LEDs in a toy's spinning ring get their current from two metal tubes on the shaft. One of these contacts joins each tube to a lead.
- Tube: 5.5 mm outside, nickel plated. Contact and tube turn together, so nothing slides in use.
- Current 0.3 A at 3.7 V.
- The lead is 0.5 mm over its insulation and is soldered to the contact on the bench. No soldering is possible in the ring.
- The assembler pushes the contact onto the tube sideways, by hand, with the ring's upper half still off.
- Room: a bore of 7.2 mm round the tube, 7 mm long. The lead must fit in it too.
- It must keep its grip through drops from 1.5 m.
- Two in each toy, 200,000 a year.

It must conduct, take solder and spring, which points to phosphor bronze strip, blanked and wrapped on a multi-slide tool. I use 0.15 mm stock, 3 mm wide.

The clip wraps 205 degrees of the tube. One end carries on as a straight leg of 1.8 mm, and the other has a 0.3 mm lip. On the tube the mouth between them is about 5.1 mm, so it would have to spread some 0.4 mm more to let the 5.5 mm tube out, and it can't drop off sideways. Wrapping much further would mean more spread and a risk of bending it for good.

The program draws the clip free, as it leaves the tool: bent to a bore of 5.2 mm, with a wrap of 216 degrees. With a bore of the tube's own 5.5 mm it would lie there with no pressure, and neither the contact nor the hold in a drop would be sure. On the tube the tighter clip opens to 5.5 mm and 205 degrees, and presses with roughly 0.8 N. Its free mouth is 4.5 mm, so it spreads 1 mm on the way on; that bends it to about 340 MPa, and spring-hard phosphor bronze bears 500 MPa or more.

The straight leg has two jobs: it guides the clip onto the tube, and its outer face takes the soldered lead. On the tube its far corner lies 3.4 mm from the shaft's axis, inside the bore's 3.6 mm. The lead stands out further. Soldered along the middle of the leg, parallel to the shaft, it reaches 3.53 mm and fits; at the leg's end it would reach nearly 3.8 mm and foul the bore, so it must sit no nearer the end than the middle.

CAD program (CadQuery, mm):

```python
"""Strip clip. A spring clip round a sleeve, which lies along y; its straight leg leads it on and takes the solder."""

import math

import cadquery as cq

SLEEVE_D = 5.5
CLIP_W = 3
CLIP_WRAP = 216  # when free; on the sleeve it opens to 205
CLIP_PRESS = 0.3  # the free bore is this much smaller than the sleeve, so the clip grips
CLIP_TAG_L = 1.8
CLIP_LIP_L = 0.3
BRUSH_T = 0.15


def wrap_point(radius, angle, along=0):
    """The point at an angle round the sleeve, moved on along the tangent there."""
    a = math.radians(angle)
    return (
        radius * math.cos(a) - along * math.sin(a),
        radius * math.sin(a) + along * math.cos(a),
    )


r = (SLEEVE_D - CLIP_PRESS) / 2
outer_r = r + BRUSH_T

result = (
    cq.Workplane("XZ")
    .moveTo(r, -CLIP_TAG_L)
    .lineTo(r, 0)
    .threePointArc(wrap_point(r, CLIP_WRAP / 2), wrap_point(r, CLIP_WRAP))
    .lineTo(*wrap_point(r, CLIP_WRAP, CLIP_LIP_L))
    .lineTo(*wrap_point(outer_r, CLIP_WRAP, CLIP_LIP_L))
    .lineTo(*wrap_point(outer_r, CLIP_WRAP))
    .threePointArc(wrap_point(outer_r, CLIP_WRAP / 2), (outer_r, 0))
    .lineTo(outer_r, -CLIP_TAG_L)
    .close()
    .extrude(CLIP_W / 2, both=True)
)
```
